This is the driven wheel of a single reduction in a hand-held garden tool. It turns a 28,000 rpm motor's speed into an output between 6,000 and 8,500 rpm.

- The motor's pinion has 10 teeth, module 0.8, 20° pressure angle, profile shift +0.35, and is 11.2 mm wide.
- Shaft centres are 18.8 mm apart.
- The output shaft offers a ground seat of 10.03 mm diameter, 13.3 mm long, between a 12 mm shoulder and a ball bearing. The pinion's teeth start 1 mm behind that shoulder face.
- The gear case leaves a circle of 32 mm diameter round the output axis.

Output torque peaks at 1.5 Nm. The gears run in grease in a closed case. We make 50,000 a year and want no cutting of teeth.

At module 0.8, centres of 18.8 mm call for 47 teeth in all, so this gear has 37. The ratio is 3.7 and the output 7,570 rpm. The pinion's shift of +0.35 is matched by -0.35 here, which keeps the centres. The outside diameter comes to 30.6 mm, inside the 32 mm circle.

The gear is pressed from steel powder, sintered and hardened, so the teeth come from the die. That asks for straight walls and one level: a plain disc without hub or web. Only the bore is ground, to 10.00 mm.

The face is 10 mm wide and lies within the pinion's 11.2 mm. Tooth force is 1,500/14.8 = 101 N, which bends the teeth with about 40 MPa.

The 0.03 mm press fit needs no key. It gives roughly 190 MPa on 314 mm² of seat, and at a friction of 0.1 that holds about 30 Nm.

CAD program (CadQuery, mm):

```python
"""Gear."""

from math import acos, cos, degrees, pi, radians, sin, tan
import cadquery as cq

MODULE = 0.8
GEAR_TEETH = 37
SHIFT = 0.35
BACKLASH = (0.05, 0.1)
GEAR_W = 10
GEAR_BORE = 10


def turned(r, angle):
    """Point at radius r, turned by angle degrees from the y axis."""
    return (-r * sin(radians(angle)), r * cos(radians(angle)))


def gear_outline(teeth, shift, backlash):
    """Involute spur teeth, 20 degrees, with one tooth on the y axis."""
    pitch, pressure = MODULE * teeth / 2, radians(20)
    base, root, tip = pitch * cos(pressure), pitch - MODULE * (1.25 - shift), pitch + MODULE * (1 + shift)
    involute = lambda a: tan(a) - a
    half = lambda r: degrees((pi / 2 + 2 * shift * tan(pressure) - backlash / MODULE) / teeth + involute(pressure) - involute(acos(min(base / r, 1))))
    radii = [root + (tip - root) * k / 6 for k in range(7)]
    step = 360 / teeth
    outline = cq.Workplane("XY").moveTo(*turned(root, -half(root)))
    for k in range(teeth):
        rise, fall = ([turned(r, step * k + s * half(r)) for r in radii] for s in (-1, 1))
        outline = (
            outline.spline(rise[1:], includeCurrent=True)
            .threePointArc(turned(tip, step * k), fall[-1])
            .spline(fall[-2::-1], includeCurrent=True)
            .threePointArc(turned(root, step * (k + 0.5)), turned(root, step * (k + 1) - half(root)))
        )
    return outline.close()


stock = 0

result = (
    gear_outline(GEAR_TEETH, -SHIFT, BACKLASH[1])
    .moveTo(0, 0)
    .circle(GEAR_BORE / 2 - stock)
    .extrude(GEAR_W)
)
```
